- Swings a toy robot's arm 11° each way, and lets a child pose it.
- Datum: the arm's inner face on the shoulder axis, outward positive.
- Bearing: an 11.25 mm bore in the body, split lengthwise, from about −0.8 in to −4.6 mm; free space behind.
- Drive: a link with a 3.25 mm eye, 17 mm below the axis, at −11 mm. The hub is hooked into it before it is laid in the bearing.
- Arm: a 5.2 mm bore in a wall 2.2 mm thick. Beyond it come a 1.2 mm gap for a rubber ring, then a clamping cap with a keyed recess, 1.2 mm deep, with flats 4 mm apart. A 2.3 mm self-tapping screw holds the cap.
- The arm slips at about 70 mN·m; a child may pull it with 90 N.
- 200,000 a year.

A 14 mm flange behind the bearing keeps the hub in the body. Against 90 N it has about 33 mm² of bearing face inside its chamfer, or 2.7 MPa. The journal in the bore is just under 11 mm.

Outside, a 5 mm spigot carries the arm. Two flats, 3.8 mm apart, key the cap, so a turning arm can't undo the screw. The screw cuts its thread in a 1.8 mm bore down the spigot.

The arm slips before it can harm the drive: 70 mN·m at 17 mm is only 4 N on the 3 mm pin. A flat lever 1.6 mm thick is enough. It stands at the inner end of the flange, away from the bearing, which leaves room to hook the pin into the link.

Flange and journal are cored from behind to keep the walls near 2 mm. Acetal suits a bearing that rocks in plain plastic.

The model, in FreeCAD:

```python
"""Shoulder hub. X is its axis. The arm turns on its spigot, whose two flats key the keeper. Its lever stands at the flange's inner end, which leaves room to hook it into the arm link."""

import math
import FreeCAD as App
import Part
from FreeCAD import Vector

WALL = 1.6
DRAFT = 0.7
PILOT_D = 1.8
HUB_ARM = 17
HUB_PIN_U = -11
HUB_D, HUB_SPIGOT_D, HUB_SEAT, ARM_FACE_T = 11, 5, -4.6, 2.2


def tand(angle):
    return math.tan(math.radians(angle))


def rod(a, b, d, d_end=None):
    """A cylinder or cone from a to b."""
    a, b = Vector(*a), Vector(*b)
    way = b - a
    if d_end:
        return Part.makeCone(d / 2, d_end / 2, way.Length, a, way)
    return Part.makeCylinder(d / 2, way.Length, a, way)


def post(root, tip, d, draft=DRAFT):
    """A drafted boss or core pin, d across at its tip."""
    return rod(root, tip, d + 2 * tand(draft) * (Vector(*tip) - Vector(*root)).Length, d)


def slab(x, y, z):
    """A block between these limits."""
    return Part.makeBox(abs(x[1] - x[0]), abs(y[1] - y[0]), abs(z[1] - z[0]), Vector(min(x), min(y), min(z)))


HUB_FLANGE, RING_GAP = (HUB_PIN_U + 2, HUB_SEAT - 0.15), 1.2  # the gap squeezes the arm's ring by a fifth
KEEPER_U, KEEPER_KEY, SPIGOT_FLATS = ARM_FACE_T + RING_GAP, 1.2, 3.8

(back, seat), flange_d = HUB_FLANGE, 14

sides = Part.makePolygon([Vector(back, y, z) for y, z in [(-3, -HUB_ARM), (-4.5, 0), (4.5, 0), (3, -HUB_ARM)]])
end = Part.Arc(Vector(back, 3, -HUB_ARM), Vector(back, 0, -HUB_ARM - 3), Vector(back, -3, -HUB_ARM)).toShape()
lever = Part.Face(Part.Wire(sides.Edges + [end])).extrude(Vector(WALL, 0, 0))

hub = lever.multiFuse([
    post((back, 0, 0), (seat - 0.5, 0, 0), flange_d),
    rod((seat - 0.5, 0, 0), (seat, 0, 0), flange_d, flange_d - 1),
    post((seat, 0, 0), (0, 0, 0), HUB_D - 0.1),
    rod((0, 0, 0), (KEEPER_U + KEEPER_KEY, 0, 0), HUB_SPIGOT_D),
]).removeSplitter()
for way in (1, -1):
    hub = hub.cut(slab((KEEPER_U - 0.2, 6), (way * SPIGOT_FLATS / 2, way * 3), (-3, 3)))
hub = hub.multiFuse([
    rod((back, 0, -HUB_ARM), (back - 3.1, 0, -HUB_ARM), 3),
    rod((back - 3.1, 0, -HUB_ARM), (back - 3.4, 0, -HUB_ARM), 3, 2.4),
]).removeSplitter()
for core in (
    post((back, 0, 0), (seat - WALL, 0, 0), flange_d - 2 * WALL),
    post((back, 0, 0), (-2.2, 0, 0), 7),
    rod((-5, 0, 0), (5, 0, 0), PILOT_D),
):
    hub = hub.cut(core)

result = hub.removeSplitter()
Part.show(result)
```
